- Job: seal the open side of a connector box against the flat end of a cast cable tunnel on a robot's base.
- Datum: centre of the tunnel's window, x across, y up. The window is 210 × 62 mm. The flat face round it reaches x ±129 and y from −76 to +55.
- Four posts hold the box 4 mm off that face. They stand at (±95, ±39) and are 8 mm across flats, with flats above and below.
- An earth terminal, 10 mm across, sits at (50, −38) and must stay inside the seal.
- The box measures 256 × 110. Its land is two lips, from y = 45 to 55 above and below, with the outer edge bent to R4, and a frame's edge at each end, from x = 121 to 126.
- Dusty hall, indoors; 200 a year.

Cast iron on one side and bent sheet on the other call for a soft, thick seal. I take closed-cell sponge 6 mm thick; the posts fix the gap at 4 mm, so it is squeezed by a third and can't be crushed.

The ring is 256 × 108 mm outside and 10 mm wide. Above and below it stays 1 mm inside the box's edge and covers 9 mm of each lip, 6 mm of it flat. At the ends it covers the frame's whole edge.

The opening is then 236 × 88 mm. It clears the window by 13 mm all round and leaves 1 mm beyond the posts' flats and the earth terminal, so nothing pierces the seal. One face is self-adhesive and goes on the box, which can then be taken off with its gasket. The ring is die-cut from sheet.

The part in CadQuery (millimetres):

```python
"""Tunnel gasket."""

import cadquery as cq

BOX_H = 110
BOX_L = 256
SHEET = 2
TUNNEL_GASKET = (6, 10)

GASKET_SHAPE = (BOX_L, BOX_H - 2)
GASKET_OPENING = tuple(size - 2 * TUNNEL_GASKET[1] for size in GASKET_SHAPE)

opening = (
    cq.Workplane("XY")
    .rect(*GASKET_OPENING)
    .extrude(TUNNEL_GASKET[0])
    .edges("|Z")
    .fillet(SHEET)
)

gasket = (
    cq.Workplane("XY")
    .rect(*GASKET_SHAPE)
    .extrude(TUNNEL_GASKET[0])
    .edges("|Z")
    .fillet(2 * SHEET)
    .cut(opening)
)

result = gasket
```
